Three of these hold the two side plates of a robot's track apart and locate the whole track on the hull. Distances run outward from the inner plate's track-side face.

- Inner plate: −6 to 0 mm, with a 12 mm reamed hole. The spacer stays in it for good.
- Hull boss: its face is at −6 mm, with a socket 12.2 mm wide and 3.5 mm deep.
- Outer plate: 74 to 80 mm, with an 8.6 mm hole. It must slip off for a belt change.
- One M6 screw runs through everything into the boss and clamps with about 6 kN.
- Worst load is 164 N across the spacer at 37 mm.
- Wet, outdoors.
- Yearly need: 1,200.

The part is round and needs several fits on one axis, so it is turned from 6061-T6 bar. The body is 16 mm in diameter and 74 mm long. With its 6.6 mm bore it has 167 mm² of section, so the clamp gives 36 MPa.

Beside the body is a 12.04 mm journal that presses into the inner plate, then an 11.95 mm pilot for the boss. The pilot is 3 mm long and can't bottom in its socket. The 12 mm neck is the weakest in bending: at the boss's face 164 × 43 / 152 mm³ = 46 MPa, even if the outer plate gives no help.

The 8.4 mm tip is 4 mm long, shorter than the outer plate is thick. The screw therefore clamps the plate on the shoulder and not on the thin tip. At 87 mm long, the bore is drilled from both ends.

The model, in CadQuery:

```python
"""Frame spacer. Z points outward from the pilot's end at z = 0; the inner plate's track-side face is at z = 9."""

import cadquery as cq

CLEAR = {3: 3.4, 4: 4.5, 5: 5.5, 6: 6.6, 8: 9}  # ISO 273 medium
CHAMFER = 0.4

PLATE_T = 6
FRAME_GAP = 74
PLATE_PRESS, SPACER_PILOT, SPACER_TIP = 0.04, (12, 3), (8.4, 4)  # a spacer is pressed through the inner plate and pilots in the hull and the outer plate

pilot_r = (SPACER_PILOT[0] - 0.05) / 2
press_r = (SPACER_PILOT[0] + PLATE_PRESS) / 2
body_r = 16 / 2
tip_r = SPACER_TIP[0] / 2
bore_r = CLEAR[6] / 2

press_z = SPACER_PILOT[1]
body_z = press_z + PLATE_T
tip_z = body_z + FRAME_GAP
length = tip_z + SPACER_TIP[1]

# Half the section, (radius, z). Corners that stand out are chamfered; the low step is a ramp.
half_section = [
    (pilot_r - CHAMFER, 0),
    (pilot_r, CHAMFER),
    (pilot_r, press_z),
    (press_r, press_z + 0.5),
    (press_r, body_z),
    (body_r - CHAMFER, body_z),
    (body_r, body_z + CHAMFER),
    (body_r, tip_z - CHAMFER),
    (body_r - CHAMFER, tip_z),
    (tip_r, tip_z),
    (tip_r, length - CHAMFER),
    (tip_r - CHAMFER, length),
    (bore_r + CHAMFER, length),
    (bore_r, length - CHAMFER),
    (bore_r, CHAMFER),
    (bore_r + CHAMFER, 0),
]

result = cq.Workplane("XZ").polyline(half_section).close().revolve(360, (0, 0, 0), (0, 1, 0))
```
